A small foot, wanted in three places, eight to a machine and 800 a year. Its datum is the centre of a 40 x 40 mm post.

- Four stand under the operator's platform, welded to such posts. Each carries 1 kN, and may be pulled up with 1 kN when someone hangs on the rail.
- Two hold the engine door. There is no post; the door's sheet is welded to the foot's edge, 22 mm from the datum on the side away from the bolt.
- Two steady an elevator, whose wall is welded along the foot's side, 24 mm from the datum.

Each foot is held by one M8 flange bolt, 18 mm over its flange, 45 mm from the datum. A socket must fit over the bolt beside the post. The surface below is flat.

Uplift bends the foot between post and bolt. The bolt is 25 mm from the post's face, so 1 kN gives 25 N m there. A plate 48 wide and 6 thick has a modulus of 288 mm³, which means 87 MPa. Mild steel S235 is enough.

The outline follows the three uses. The back edge is 22 mm from the datum, for the door, and leaves a 2 mm ledge behind a post. The sides are at ±24 mm, for the elevator's wall, and leave 4 mm beside a post for the weld. The front edge is at 62 mm, 17 mm past the bolt, so the bolt's flange bears fully.

From post to bolt flange there are 16 mm, room for a socket. The hole is 9 mm, which lets the M8 find its thread after the frame has pulled in welding. The foot is flat, so the laser makes it in one step.

The part in FreeCAD (millimetres):

```python
"""Post foot."""

import FreeCAD as App
import Part
from FreeCAD import Vector

CLEAR = {6: 6.6, 8: 9, 12: 13.5}  # clearance holes, ISO 273 medium

foot = Part.makeBox(84, 48, 6, Vector(-22, -24, 0))
foot = foot.makeFillet(4, [e for e in foot.Edges if e.BoundBox.ZLength > 5])
foot = foot.cut(Part.makeCylinder(CLEAR[8] / 2, 6, Vector(45, 0, 0)))

result = foot
Part.show(result)
```
